Two shoulder straps of a wearable arm support are held together across the chest by a buckle. This piece ties the buckle's socket to a slider on one shoulder strap; all length adjustment is on the other side. The slider has a round bar, 3.6 mm thick, and the socket a flat bar 2.8 mm wide; both openings are 21 mm wide. The socket's bar should lie no more than 50 mm from the slider's. Allow for a pull of 67 N, the full lift of one arm, with sweat and frequent washing. The yearly need is 150, and neither plastic part may be pierced.

Webbing 20 mm wide fills both 21 mm openings with little room to wander. It is cut straight from the roll, 1.2 mm thick, and needs no hardware of its own.

The bars are 42 mm apart along the strap. That is too short for two separate sewn loops in a row, so the strap is folded in three: one end turns round the slider's bar and comes back almost to the socket, and the other turns round the socket's bar and comes back to 9 mm from the slider's.

Three bar tacks, at 14, 28 and 35 mm from the slider's bar, go through all three plies. Each loop is thus closed by the same stitches, and no needle meets plastic. When the buckle is open, the socket droops. The model shows this as a fold at 44° to the strap's width. Such a fold takes 27 mm of the length, so it runs over one end of each of the first two tacks, which are only 14 mm apart. Three plies stitched together there are stiff, so the real strap will droop less than drawn; its hold doesn't depend on that.

The model, in build123d:

```python
"""Short chest strap. Folded in three, round the slider's bar and the socket's."""

import math
from build123d import *

WEB_T = 1.2
PLY = WEB_T + 0.1
NECK = 60
NECK_R = 1.8
BAR_EYE = 6
SEAM = (1, 0.25)  # a line of stitches: width and depth
CHEST_L = (42, 252)
RIVET_HOLE = 5.2


def outline(corners, inset=0):
    """A flat face through corners (x, y, radius), set in by inset all round. A radius shrinks to what its sides allow."""
    points = [Vector(c[0], c[1]) for c in corners]
    sides = [b - a for a, b in zip(points, points[1:] + points[:1])]
    ways = [side.normalized() for side in sides]
    turns = [math.atan2(ways[i - 1].cross(way).Z, ways[i - 1].dot(way)) for i, way in enumerate(ways)]
    legs = [(c[2] if len(c) > 2 else 0) * math.tan(abs(turn) / 2) for c, turn in zip(corners, turns)]
    room = [min(1, (side.length - 0.5) / max(a + b, 1e-6)) for side, a, b in zip(sides, legs, legs[1:] + legs[:1])]
    left, runs = math.copysign(1, sum(turns)) * inset, []
    for i, (point, turn) in enumerate(zip(points, turns)):
        before, after = ways[i - 1], ways[i]
        point = point + Vector(0, 0, 1).cross(before + after).normalized() * (left / math.cos(turn / 2))
        leg = legs[i] * min(room[i - 1], room[i]) - left * math.tan(turn / 2)
        if legs[i] and leg > 0.1:
            crown = point + (after - before).normalized() * (leg * math.tan(abs(turn) / 4))
            runs.append((point - before * leg, crown, point + after * leg))
        else:
            runs.append((point,))
    with BuildSketch() as flat:
        with BuildLine():
            for run, following in zip(runs, runs[1:] + runs[:1]):
                if len(run) > 1:
                    ThreePointArc(*run)
                Line(run[-1], following[0])
        make_face()
    face = flat.face()
    return face if face.normal_at().Z > 0 else -face


class Drape:
    """The surface that flat stock follows. Each bend is (x where it starts, angle, radius, skew of its line); a positive angle folds up."""

    def __init__(self, *bends, place=Location()):
        self.bends = [(*bend, 0)[:4] for bend in bends]
        self.lines = [Location((x, 0), skew) for x, _, _, skew in self.bends]
        self.spans = [math.radians(abs(angle)) * radius for _, angle, radius, _ in self.bends]
        self.flats = [Location()]
        for k, span in enumerate(self.spans):
            self.flats.append(self.rolled(k, span))
        home = place * self.at(0, 0).inverse()
        self.flats = [home * flat for flat in self.flats]

    def rolled(self, k, run):
        """Where the flat lies when it has rolled so far into bend k."""
        radius = math.copysign(self.bends[k][2], self.bends[k][1])
        return self.flats[k] * self.lines[k] * Pos(0, 0, radius) * Rot(0, -math.degrees(run / radius), 0) * Pos(-run, 0, -radius) * self.lines[k].inverse()

    def at(self, x, y, height=0):
        """The place of a point of the flat, with z square to the cloth."""
        for k, (line, span) in enumerate(zip(self.lines, self.spans)):
            run = (line.inverse() * Pos(x, y)).position.X
            if run < span:
                return self.rolled(k, max(run, 0)) * Pos(x, y, height)
        return self.flats[-1] * Pos(x, y, height)

    def lay(self, pattern, height):
        """The pattern laid on the surface, at a height above it."""
        rest, laid = pattern.faces(), []

        def cut_off(line):
            nonlocal rest
            knife = Plane(line * Rot(0, 90, 0))
            parts = [part for face in rest for part in face.split(knife, Keep.ALL)]
            rest = [part for part in parts if knife.to_local_coords(part.center(CenterOf.MASS)).Z > 0]
            return [part for part in parts if part not in rest]

        for k, (_, angle, radius, _) in enumerate(self.bends):
            laid += [self.flats[k] * Pos(0, 0, height) * face for face in cut_off(self.lines[k])]
            count = math.ceil(abs(angle) / 100)
            step = self.spans[k] / count
            for j in range(count):
                middle = self.lines[k] * Pos((j + 0.5) * step, 0)
                for face in cut_off(middle * Pos(step / 2, 0)):
                    laid.append(self.rolled(k, (j + 0.5) * step) * middle * on_drum(middle.inverse() * face, math.copysign(radius, angle), height))
        laid += [self.flats[-1] * Pos(0, 0, height) * face for face in rest]
        return laid


def backward(bends):
    """The same bends, with x turned round."""
    return [(-x - math.radians(abs(angle)) * radius / polar(1, skew)[0], angle, radius, -skew) for x, angle, radius, skew in reversed(Drape(*bends).bends)]


def turned_back(leg, bar, thickness, side):
    """Webbing turns round a bar at x and comes back over its leg (side 1) or under it. Gives the bends of this end, and which of its points lies on an x of the leg."""
    eye, neck, (cos, sin) = (thickness - WEB_T) / 2, math.radians(NECK), polar(1, NECK)
    run = (2 * eye - PLY - (eye + NECK_R) * (1 - cos)) / sin
    dip = bar + (math.pi + neck) * eye + run
    origin = Vector(dip + neck * NECK_R + bar - (eye + NECK_R) * sin - run * cos, 0)
    back = backward(leg)

    def over(x):
        point = origin - (x, 0)
        for start, angle, radius, skew in back:
            passed = min(max(polar(-x - start, skew)[0] / radius, 0), math.radians(abs(angle)))
            point -= polar(side * math.copysign(PLY, angle) * passed, skew)
        return point

    bends = [(bar, side * (180 + NECK), eye), (dip, -side * NECK, NECK_R)]
    for start, angle, radius, skew in back:
        point = over(-start)
        bends.append((point.X + point.Y * math.tan(math.radians(skew)), -angle, radius - side * math.copysign(PLY, angle), skew))
    return bends, over


class Tape(Drape):
    """The middle of straight webbing that lies on z = 0. Its first and its last end may turn round a bar (x, the eye's thickness, side) and come back as far as start or end;
    a first end that hangs free has the bends of tail."""

    def __init__(self, width, start, end, *bends, first=None, last=None, tail=None):
        plain = lambda x: Vector(x, 0)
        before, under = turned_back(backward(tail or bends), -first[0], *first[1:]) if first else ([], plain)
        after, over = turned_back(bends, *last) if last else ([], plain)
        super().__init__(*backward(before), *bends, *after, place=Pos(0, 0, WEB_T / 2))
        self.plies = [lambda x: Vector(-under(-x).X, under(-x).Y)] * bool(first) + [plain] + [over] * bool(last)
        self.width, self.ends = width, (self.plies[0](start).X, self.plies[-1](end).X)
        if tail:
            del self.plies[0]

    def through(self, x):
        """Where a needle or a punch at x meets each ply, on the flat pattern."""
        return [ply(x) for ply in self.plies if self.ends[0] < ply(x).X < self.ends[1]]

    def under(self, x):
        return self.at(x, 0, -WEB_T / 2)


def on_drum(face, radius, height):
    """A flat face rolled onto a drum that touches it along the y axis."""
    drum = radius - height

    def seen(wire):
        edges = []
        for edge in wire.edges():
            run = edge @ 1 - edge @ 0
            count = 1 if edge.geom_type == GeomType.LINE and min(abs(run.X), abs(run.Y)) < 1e-6 else 6 + int(edge.length / 8)
            points = [(drum * math.sin(p.X / radius), p.Y, radius) for p in edge.positions([i / count for i in range(count + 1)])]
            edges.append(Edge.make_spline(points) if count > 1 else Edge.make_line(*points))
        return Wire(edges)

    box = face.bounding_box()
    arc = Edge.make_three_point_arc(*[(drum * math.sin(a), box.min.Y - 1, radius - drum * math.cos(a)) for a in (-1, 0, 1)])
    shadow = Face(seen(face.outer_wire()), [seen(wire) for wire in face.inner_wires()])
    rolled = (Face.extrude(arc, (0, box.size.Y + 2, 0)) & Solid.extrude(shadow, (0, 0, -1.1 * drum))).face()
    return rolled if rolled.normal_at().Z > 0 else -rolled


def cut(pattern, thickness, drape=Drape(), height=0, seams=(), seam_side=1):
    """A piece cut from flat stock and laid on a drape, with its seams sunk into one face. It keeps its flat pattern for the cutting table."""
    layers = [(drape.lay(pattern, height), thickness, Mode.ADD)]
    layers += [(drape.lay(trace(seam, SEAM[0]), height + thickness * (seam_side > 0) - SEAM[1]), 2 * SEAM[1], Mode.SUBTRACT) for seam in seams]
    with BuildPart() as piece:
        for faces, amount, mode in layers:
            if drape.bends:
                thicken(faces, amount=amount, mode=mode)
            else:
                extrude(faces, amount=amount, dir=(0, 0, 1), mode=mode)
    piece.part.flat = {"pattern": pattern, "thickness": thickness, "drape": drape, "height": height, "seams": seams, "seam_side": seam_side, "hand": 1}
    return piece.part


def strip(start, end, width, radius=0):
    return [(start, -width / 2, radius), (end, -width / 2, radius), (end, width / 2, radius), (start, width / 2, radius)]


def box_stitch(start, end, width):
    a, b, c, d = [corner[:2] for corner in strip(start, end, width)]
    return [Edge.make_line(*ends) for ends in ((a, b), (b, c), (c, d), (d, a), (a, c), (b, d))]


def polar(radius, angle):
    return radius * math.cos(math.radians(angle)), radius * math.sin(math.radians(angle))


BUCKLES = {20: (26, 7.5, 42, 27, 3.2, 2.8, 1.3, 5), 25: (31, 8, 49, 31, 3.5, 3.2, 1.4, 6), 38: (47, 10, 90, 62, 5, 5, 1.5, 9)}
SHORT_CHEST_TAPE = Tape(20, CHEST_L[0] - 5, 9, (17, -80, 4, -44), first=(0, BAR_EYE, 1), last=(CHEST_L[0], BUCKLES[20][1], -1))


def punched(spots, d):
    return [Pos(spot) * Face(Wire.make_circle(d / 2)) for spot in spots]


tape = SHORT_CHEST_TAPE
tacks = (14, 28, 35)
boxes = ()
rivets = ()
seam_side = -1

across = tape.width - 5
seams = [Edge.make_line(spot - (0, across / 2), spot + (0, across / 2)) for x in tacks for spot in tape.through(x)]
seams += [Pos(spot) * seam for x, length in boxes for spot in tape.through(x) for seam in box_stitch(-length / 2, length / 2, across)]
pattern = outline(strip(*tape.ends, tape.width))
for x in rivets:
    pattern -= punched(tape.through(x), RIVET_HOLE)

result = cut(pattern, WEB_T, tape, -WEB_T / 2, seams, seam_side)
```
